- The fixed pin from which a suspension damper hangs in a tracked carrier.
- Datum: the middle plane between two frame plates.
- Plates: 4 mm thick, inner faces at ±40 mm, each with a 12 mm hole for this pin. Other parts already bolt the plates together. Wheels run close outside them, so nothing may stand proud of their outer faces.
- Damper eye: 14 mm bore, 13 mm wide, centred on the datum. It rocks on the pin by about a degree.
- Loose spacer sleeves of 14.1 mm bore fill the rest of the width.
- Load: 2,000 N from the damper at full bump, many times a day.
- Wet, with grit. Dampers are changed in service.
- 600 a year.

Because other parts hold the plates together, this pin needs no screws: it can simply be shut in between them. It is 80 mm long between its shoulders, with an 11.8 mm spigot at each end. The spigots are 3.5 mm long, so they end 0.5 mm inside the plates' outer faces.

The body is 13.95 mm, a running fit in the damper's eye and in the sleeves.

Bending at mid-span settles the material. 2,000 N × (83.5 / 4 − 13 / 8) mm = 38,500 N mm, which is 144 MPa in that diameter. C45 yields at over 300 MPa, so it carries this with a factor of two.

It is a plain turned part, with no cross holes or threads. Nickel plating keeps rust from seizing the eye.

The model, in CadQuery:

```python
"""Upper damper pin. It is shut in between the frame plates."""

import cadquery as cq

FRAME_V = 40
RUNNING = 0.05
SPIGOT_L, SPIGOT_PLAY = 3.5, 0.2  # pivots, axles and pins stand in their plates on spigots
AXLE_SPIGOT = 12
EYE_BORE = 14

spigots = (
    cq.Workplane("XY")
    .circle((AXLE_SPIGOT - SPIGOT_PLAY) / 2)
    .extrude(FRAME_V + SPIGOT_L, both=True)
    .edges("%CIRCLE and (<Z or >Z)")
    .chamfer(0.5)
)

result = (
    cq.Workplane("XY")
    .circle((EYE_BORE - RUNNING) / 2)
    .extrude(FRAME_V, both=True)
    .edges("%CIRCLE and (<Z or >Z)")
    .chamfer(0.3)
    .union(spigots)
)
```
